Design the cover that keeps fingers off the live terminals of a brewing kettle's heater. It seats on a 56 mm shoulder of a steel head at boiling heat, which is the datum, and screws by hand onto an M51 × 1.5 thread lying 3 to 10.5 mm beyond it. Inside stands a cable grip 45 mm wide that reaches 41 mm. A cable 9 to 11 mm thick leaves on the axis and is already held by that grip, so the cover must turn freely round it. It may reach 65 mm from the shoulder. Wet hands will unscrew it, and 5,000 are made a year.

A cover on a head at 100 °C must insulate and not creep, so it is moulded in PBT-GF30 V0, good for 130 °C.

The cap draws along its axis, with 1 degree of draft on its long walls. The wall is about 3 mm, and the corner radii of 5.5 mm outside and 2.5 mm inside keep it even. The thread is chased on a lathe afterwards, 12.5 mm deep, so the mould needs no unscrewing core. The bore of 49.7 mm at the mouth already gives the thread's minor diameter, and a chamfer leads it on.

The end wall's inner face lies at 42 mm, 1 mm clear of the grip. The spigot's bore is at least 14.1 mm, so an 11 mm cable turns freely. The spigot alone does not seal out splashes: a gap of 1.6 to 2.6 mm all round the cable leads to bare terminals at 380 V. The cable's designer is asked for a silicone sleeve to close it, 18 mm long, with an 18 mm bore stretched over 7 mm of the spigot and an 8.5 mm neck on the cable. It ends 64 mm from the shoulder, within the 65 mm. It is pushed back along the cable before the cap is turned, and the heater must not be used without it.

A rim bead of 58.5 mm and three low pads with ramped ends give wet fingers a hold.

With the thread alone, those fingers could open the cap while the terminals are live. So an M3 × 6 socket-head screw locks it through one pad, 4.5 mm from the shoulder. The pad has a 3.4 mm hole and a flat 6 mm seat, 29 mm from the axis. The steel head's designer is asked for an M3 thread through the 3 mm collar behind it. The screw tightens on the seat, which stops its tip 0.5 mm short of the collar's bore, so it cannot be driven in among the terminals.

Each cap comes tight at its own angle, so a 2.5 mm drill goes through pad and collar together. This is done with the cap screwed hand-tight on the bare steel head, before anything is brazed into it, and through a pad that lies clear of the grip's legs. The collar is then tapped, the pad's hole is opened to 3.4 mm and its seat cut, and the two pieces are numbered as a pair. The cap opens only after a key has taken the screw out.

The part in CadQuery (millimetres):

```python
"""Cap."""

from math import cos, radians, sin, tan
import cadquery as cq

THREAD_D = 51
CAP_D, CAP_L, CAP_DRAFT, CAP_CORNER = 56, 45, 1, 5.5
CAP_WALL = 3
CAP_BORE = 49.7  # at the mouth; with its draft it is the 6H minor diameter where the threads engage
CAP_LEAD = 1  # chamfer at the mouth
CAP_THREAD_L = 12.5
CAP_BEAD_D, CAP_BEAD_L = 58.5, 1.8
PADS = 3
PAD_L = 7
PAD_ANGLE = 35
PAD_RAMP = 12
CAP_BLEND, CAP_EDGE = 1, 0.5
SPIGOT_D, SPIGOT_BORE, SPIGOT_L = 19.5, 14.5, 8  # the cable's silicone sleeve stretches over it
LOCK_Z, LOCK_HOLE = 4.5, 3.4  # clears the M3 screw that locks the cap to the head's collar
LOCK_SEAT, LOCK_SEAT_D = 29, 6  # flat for the screw's head, from the axis: stops an M3 x 6 short of the collar's bore


def polar(r, angle):
    return (r * cos(radians(angle)), r * sin(radians(angle)))


def revolved(points, fillets):
    """Profile in XZ with its corners rounded one by one, turned about Z."""
    section = cq.Sketch().polygon([*points, points[0]])
    for corner, radius in fillets:
        section.reset().vertices(cq.selectors.NearestToPointSelector((*corner, 0))).fillet(radius)
    section.reset()
    return cq.Workplane("XZ").placeSketch(section).revolve(360, (0, 0, 0), (0, 1, 0))


def grip_pad():
    """Low pad behind the cap's bead, ramped at both ends."""
    foot, base, crest = CAP_BEAD_L - CAP_EDGE, CAP_D / 2 - 1, CAP_BEAD_D / 2
    draft = tan(radians(CAP_DRAFT))
    rise = CAP_EDGE * sin(radians(2 * CAP_DRAFT))  # the drafted face leaves the bead's rounded edge this far above its foot
    top = (crest - (PAD_L - foot) * draft, PAD_L)
    ring = revolved(
        [(base, foot + rise), (crest - rise * draft, foot + rise), top, (base, PAD_L)],
        [(top, CAP_EDGE)],
    )
    wedge = (
        cq.Workplane("XY")
        .polyline([polar(base - 1, -PAD_ANGLE / 2 - PAD_RAMP), polar(crest, -PAD_ANGLE / 2), polar(CAP_D, 0),
                   polar(crest, PAD_ANGLE / 2), polar(base - 1, PAD_ANGLE / 2 + PAD_RAMP)])
        .close()
        .extrude(PAD_L)
    )
    return ring.intersect(wedge)


threaded = True

slope = tan(radians(CAP_DRAFT))
floor, end = CAP_L - CAP_WALL, CAP_L + SPIGOT_L
shoulder, inside = (CAP_D / 2 - CAP_L * slope, CAP_L), (CAP_BORE / 2 - floor * slope, floor)
cap = revolved(
    [(CAP_BEAD_D / 2, 0), (CAP_BEAD_D / 2, CAP_BEAD_L), (CAP_D / 2 - CAP_BEAD_L * slope, CAP_BEAD_L), shoulder,
     (SPIGOT_D / 2 + SPIGOT_L * slope, CAP_L), (SPIGOT_D / 2, end), (SPIGOT_BORE / 2, end),
     (SPIGOT_BORE / 2 - (end - floor) * slope, floor), inside, (CAP_BORE / 2 - CAP_LEAD * slope, CAP_LEAD), (CAP_BORE / 2 + CAP_LEAD, 0)],
    [(shoulder, CAP_CORNER), (inside, CAP_CORNER - CAP_WALL), ((SPIGOT_D / 2, CAP_L), CAP_BLEND), ((SPIGOT_BORE / 2, floor), CAP_BLEND),
     ((SPIGOT_D / 2, end), CAP_EDGE), ((SPIGOT_BORE / 2, end), CAP_EDGE),
     ((CAP_BEAD_D / 2, CAP_BEAD_L), CAP_EDGE), ((CAP_D / 2, CAP_BEAD_L), CAP_EDGE)],
)
pad = grip_pad()
for i in range(PADS):
    cap = cap.union(pad.rotate((0, 0, 0), (0, 0, 1), i * 360 / PADS))
if threaded:
    cap = cap.cut(cq.Workplane("XY").circle(THREAD_D / 2).extrude(CAP_THREAD_L))
for start, d in ((0, LOCK_HOLE), (LOCK_SEAT, LOCK_SEAT_D)):  # through the first pad
    cap = cap.cut(cq.Workplane("YZ", origin=(start, 0, LOCK_Z)).circle(d / 2).extrude(CAP_D))

result = cap
```
